The rear end of a motor inside a robot's elbow needs a cover that also holds its plug sockets and steadies the passing harness. Datum: the motor axis at the housing's open end, x and y seen from the motor.

1. The housing has a 41 mm bore. The encoder's board lies 2.4 mm inside the end and is held by the cover's own three M2 screws, on a 32 circle, the first on +x.
2. Three flat tails, 1.2 mm thick, come out at (-16.6, -5.5), (-12.7, 4.5) and (-15.6, 8).
3. Two snap-in sockets, 7 x 6 and 13.3 x 6 mm, made for a 1.5 mm panel, face +x from x = 3. Their centres are at y = -7.4 and 4.2, 3.2 mm behind the end.
4. A strap 2.5 mm wide ties the harness at x = -13.6.
5. The next wall is 17 mm behind.
6. Need: 200 a year.

Cover, socket panel and harness support in one piece save screws where there is little room. The piece has openings in three directions, and 200 a year do not repay a mould with slides, so it is sintered from PA12, which also insulates.

The disc is 40.5 mm across and 1.6 mm thick, flush with the housing's end. Three 5 mm posts reach 0.8 mm above its inner face to the encoder's board, so the same countersunk screws clamp board and cover.

The panel stands upright, 24.6 mm wide, 7.6 mm high and 1.5 mm thick as the sockets ask. Its windows have 0.1 mm of play on each side and leave a web of about 1.2 mm between them.

Each tail has a slot of 2 x 3.6 mm, the short side along x, which gives it 0.4 mm on each face. Slots of 2.6 mm along x would leave a web of only 0.24 mm between the corners of the second and third, too thin to sinter; at 2 mm the web is 0.8 mm. For the harness there is a small bridge, 6.4 mm long and high, with an opening of 3.2 x 3.4 mm through which the strap is threaded.

The model, in CadQuery:

```python
"""Medium encoder cap.

The motor's axis is z, and the motor lies toward +z. The housing's open end, the brief's datum, is at z = -37; the cover's outside faces -z.
"""

import math
import cadquery as cq

CLEAR = {1.6: 1.8, 2: 2.4, 2.5: 2.9, 3: 3.4, 4: 4.5, 5: 5.5, 6: 6.6}
SUNK_HEAD = 2.24  # a countersunk head's diameter, in thread diameters
LEAD_IN = 0.4

PLUG_PITCH = 6.3
SOCKET_THICK = 6
MOTOR_SOCKET = 7
SIGNAL_SOCKET = 7 + PLUG_PITCH
WALL_THICK, WALL_HALF, WALL_HIGH, WALL_PLAY, SOCKET_UP, SOCKET_LANES = 1.5, 12.3, 7.6, 0.1, 3.2, (7.4, -4.2)
TAIL_LANES, TAIL_SLOT = (5.5, -4.5, -8), (2, 3.6)  # the tails of motor, encoder and brake, side by side; the slots are short along x, to leave a web between the last two

MOTOR_D = 40
FRAME_END = -37
BRAKE_STEP = 1
ENCODER_D = 31
ENCODER_PCD = 32
ENCODER_AT = -33
ENCODER_THICK = 1.6
TAIL_INSET, CAP_THICK = 2.5, 1.6
CAP_WALL = cq.Plane(origin=(3, 0, FRAME_END), xDir=(1, 0, 0), normal=(0, 0, -1))  # the panel's place on the cover's outside: its sockets face along x, and its own y and z run against the program's
SADDLE_AT, SADDLE_HALF, SADDLE_LONG, SADDLE_HIGH, SADDLE_BAR = -16.6, 1.8, 6.4, 6.4, 1  # from that wall: a bridge to which the harness is tied


def tail_spots():
    """Where the tails of motor, encoder and brake come out of their parts, seen from the motor."""
    rim = MOTOR_D / 2 - TAIL_INSET
    return [(-math.sqrt(r**2 - lane**2), -lane) for r, lane in zip((rim, ENCODER_D / 2 - 2, rim), TAIL_LANES)]


bore, (long, wide) = MOTOR_D + BRAKE_STEP, TAIL_SLOT
base = cq.Workplane("XY", origin=(0, 0, FRAME_END))
outside = cq.Workplane(cq.Plane(origin=(0, 0, FRAME_END), xDir=(1, 0, 0), normal=(0, 0, -1)))

cover = base.circle((bore - 0.5) / 2).extrude(CAP_THICK).faces(">Z").edges().chamfer(LEAD_IN)
posts = (
    base.polarArray(ENCODER_PCD / 2, 0, 360, 3)
    .circle(2.5)
    .extrude(ENCODER_AT - FRAME_END - ENCODER_THICK)
)

wall = (
    cq.Workplane(CAP_WALL)
    .center(-WALL_THICK / 2, 0)
    .box(WALL_THICK, 2 * WALL_HALF, WALL_HIGH, centered=(True, True, False))
)
for socket_wide, lane in zip((MOTOR_SOCKET, SIGNAL_SOCKET), SOCKET_LANES):
    window = (
        cq.Workplane(CAP_WALL)
        .workplane(offset=SOCKET_UP)
        .center(0, lane)
        .box(4 * WALL_THICK, socket_wide + 2 * WALL_PLAY, SOCKET_THICK + 2 * WALL_PLAY)
    )
    wall = wall.cut(window)

saddle = (
    cq.Workplane(CAP_WALL)
    .center(SADDLE_AT, 0)
    .box(SADDLE_LONG, 2 * SADDLE_HALF, SADDLE_HIGH, centered=(True, True, False))
)
saddle = saddle.cut(
    cq.Workplane(CAP_WALL)
    .workplane(offset=2)
    .center(SADDLE_AT, 0)
    .box(3.2, 2 * wide, SADDLE_HIGH - SADDLE_BAR - 2, centered=(True, True, False))
)

tail_slots = base.pushPoints(tail_spots()).rect(long, wide).extrude(CAP_THICK)
cap = cover.union(posts).union(wall).union(saddle).cut(tail_slots)

result = (
    outside.add(cap.val())
    .polarArray(ENCODER_PCD / 2, 0, 360, 3)
    .cskHole(CLEAR[2], round(SUNK_HEAD * 2, 1), 90)
)
```
